Job: close the top and outer side of a track frame, and hold the outer ends of seven bottom rollers. 600 a year.

Measure u outward from the track's middle, z from the ground, y from the middle roller.

- Inner wall: its face is at u = −19.5, and its top at z = 71.
- Roller axles: 33.5 apart, at z = 21.5, ending at u = 19.4 with M3 threads. Any one may carry 110 N, half of it on this side.
- Two carrier rollers above, at y = −42 and +52, z = 75.5: 18 in diameter over the middle 6 mm, 14 over a width of 17.
- End plates close the frame at y = ±105.
- Steps are joined to the outside at y = ±80, z = 51.
- The track shoes reach u = 27; stay inside them.

The chain drops wet sand and mud on it all day. The chain's rails run 13 mm above the ground and should be screened at mid-length.

Mud must slide off, so the top slopes outward by 17°, from 70.5 mm high at the inner wall. That alone is too flat: wet sand needs roughly 25° or more to start sliding on painted steel, and sticky mud more still. Water and loose lumps come off as the machine shakes; the rest must be hosed off after each wet run. The slope also makes room for the carrier rollers: their ribs reach down to 66.5 mm, and a level top at 70.5 mm would foul them. As it is, they clear it by about 1 mm, which mud left lying there will fill.

Top and side are one piece of 1.5 mm mild steel, laser-cut and bent once, with a 2 mm inner radius. That leaves no seam along the upper outside edge. The outer face lies at u = 21, well inside the shoes.

The side ends at 22 mm above the ground, with a 5 mm radius lug round each 3.4 mm roller screw hole. In the middle, an apron 38 mm wide at its top reaches down to 11.5 mm and screens the rails' running faces. It has a 14 × 2.5 mm slot, and the side has two windows of 6 × 7 mm. The cover is 210 mm long, welded in and powder-coated.

The model, in FreeCAD:

```python
"""Outer cover. The top, which slopes to help mud off, and the outer wall. x is u."""

import math
import FreeCAD as App
import Part
from FreeCAD import Vector

THIN = 1.5
BEND_R = 2
CLEAR = {2: 2.4, 2.5: 2.9, 3: 3.4, 4: 4.5, 6: 7}  # clearance holes, by thread
PIN_Z = 8  # pin line over the grouser tips
RAIL = 5  # rail face over the pin line
ROLLERS, ROLLER_STEP, MID_Y = 7, 33.5, -5
ROLLER_D = 17
ROLLER_Z = PIN_Z + RAIL + ROLLER_D / 2
ROLLER_YS = [MID_Y + (k - (ROLLERS - 1) / 2) * ROLLER_STEP for k in range(ROLLERS)]
INSIDE = 19.5  # half the width between the walls
OUTER_U = INSIDE + THIN
COVER_L = 210
RIDGE_Z, ROOF_Z, ROOF_SLOPE, SKIRT_Z = 71, 70.5, 17, 22
LUG_R = 5
CHAIN_GUARD_L, CHAIN_GUARD_Z, CHAIN_GUARD_SLANT = 38, 11.5, 75
GUARD_SLOT, GUARD_SLOT_Z = (14, 2.5), 15.5
WINDOW, WINDOW_Y, WINDOW_Z = (6, 7), 14, 44.5
DEPTH = 4 * OUTER_U  # of the wall's outline, to reach across the whole cover


def sin(degrees):
    return math.sin(math.radians(degrees))


def cos(degrees):
    return math.cos(math.radians(degrees))


def tan(degrees):
    return math.tan(math.radians(degrees))


def outline(corners):
    """A face through the corners (x, y), or (x, y, radius) where one is rounded."""
    bends = []
    for last, (x, y, *radius), following in zip([corners[-1], *corners], corners, [*corners[1:], corners[0]]):
        corner = Vector(x, y, 0)
        if not radius:
            bends.append([corner])
            continue
        r = radius[0]
        back = (Vector(last[0], last[1], 0) - corner).normalize()
        ahead = (Vector(following[0], following[1], 0) - corner).normalize()
        half = back.getAngle(ahead) / 2
        start = corner + back * (r / math.tan(half))
        middle = corner + (back + ahead).normalize() * (r / math.sin(half) - r)
        end = corner + ahead * (r / math.tan(half))
        bends.append([start, middle, end])
    edges = []
    for bend, following in zip(bends, [*bends[1:], bends[0]]):
        if len(bend) == 3:
            edges.append(Part.Arc(*bend).toShape())
        edges.append(Part.makeLine(bend[-1], following[0]))
    return Part.Face(Part.Wire(edges))


def bent_section(corners, thickness):
    """The section of a bent sheet. Its middle runs through the corners (x, y, inner radius)."""
    ways = [Vector(b[0] - a[0], b[1] - a[1], 0).normalize() for a, b in zip(corners, corners[1:])]
    faces = {1: [], -1: []}
    for corner, before, after in zip(corners, [ways[0], *ways], [*ways, ways[-1]]):
        mitre = Vector(0, 0, thickness / 2).cross(before + after) * (1 / (1 + before.dot(after)))
        for hand, points in faces.items():
            point = Vector(corner[0], corner[1], 0) + mitre * hand
            outside = before.cross(after).z * hand < 0
            points.append((point.x, point.y, *[radius + thickness * outside for radius in corner[2:]]))
    return outline(faces[1] + faces[-1][::-1])


def roof_z(u):
    """The height of the side frame's sloping top."""
    return ROOF_Z - (u + INSIDE) * tan(ROOF_SLOPE)


def wall_outline(top):
    """A side wall about the middle roller: a lug at each roller, and the chain guard."""
    rollers = [Vector(y - MID_Y, ROLLER_Z, 0) for y in ROLLER_YS]
    wall = Part.makeBox(COVER_L, top - SKIRT_Z, DEPTH, Vector(-COVER_L / 2, SKIRT_Z, 0))
    # the lug's seam is turned up, into the wall
    lug = Part.makeCylinder(LUG_R, DEPTH).rotated(Vector(0, 0, 0), Vector(0, 0, 1), 90)
    wide = CHAIN_GUARD_L / 2
    narrow = wide - (SKIRT_Z - CHAIN_GUARD_Z) / tan(CHAIN_GUARD_SLANT)
    guard = outline([(-narrow, CHAIN_GUARD_Z), (narrow, CHAIN_GUARD_Z), (wide, SKIRT_Z), (-wide, SKIRT_Z)])
    wall = wall.multiFuse([lug.translated(p) for p in rollers] + [guard.extrude(Vector(0, 0, DEPTH))])
    wall = wall.removeSplitter()
    wall = wall.common(Part.makeBox(COVER_L, 2 * top, DEPTH, Vector(-COVER_L / 2, -top, 0)))
    return wall.cut([Part.makeCylinder(CLEAR[3] / 2, DEPTH, p) for p in rollers])


COVER_PATH = [(u, roof_z(u) - THIN / 2 / cos(ROOF_SLOPE), *bend) for u, *bend in ((THIN / 2 * sin(ROOF_SLOPE) - INSIDE,), (INSIDE + THIN / 2, BEND_R))] + [(INSIDE + THIN / 2, 0)]


def cover_outline(top):
    width, height = WINDOW
    cuts = [
        Part.makeBox(width, height, DEPTH, Vector(y - width / 2, WINDOW_Z - height / 2, 0))
        for y in (-WINDOW_Y, WINDOW_Y)
    ]
    r = GUARD_SLOT[1] / 2
    end = GUARD_SLOT[0] / 2 - r
    low, high = GUARD_SLOT_Z - r, GUARD_SLOT_Z + r
    slot = Part.Wire([
        Part.makeLine(Vector(-end, low, 0), Vector(end, low, 0)),
        Part.Arc(Vector(end, low, 0), Vector(end + r, GUARD_SLOT_Z, 0), Vector(end, high, 0)).toShape(),
        Part.makeLine(Vector(end, high, 0), Vector(-end, high, 0)),
        Part.Arc(Vector(-end, high, 0), Vector(-end - r, GUARD_SLOT_Z, 0), Vector(-end, low, 0)).toShape(),
    ])
    cuts.append(Part.Face(slot).extrude(Vector(0, 0, DEPTH)))
    return wall_outline(top).cut(cuts)


cover = bent_section(COVER_PATH, THIN).extrude(Vector(0, 0, COVER_L))
upright = App.Placement(Vector(0, COVER_L / 2, 0), App.Rotation(Vector(1, 0, 0), 90))
cover = cover.transformed(upright.toMatrix())

# x of the outline runs along y, and its y along z
sideways = App.Placement(Vector(-DEPTH / 2, 0, 0), App.Rotation(Vector(1, 1, 1), 120))
side = cover_outline(RIDGE_Z + 1).transformed(sideways.toMatrix())

result = cover.common(side).removeSplitter()
Part.show(result)
```
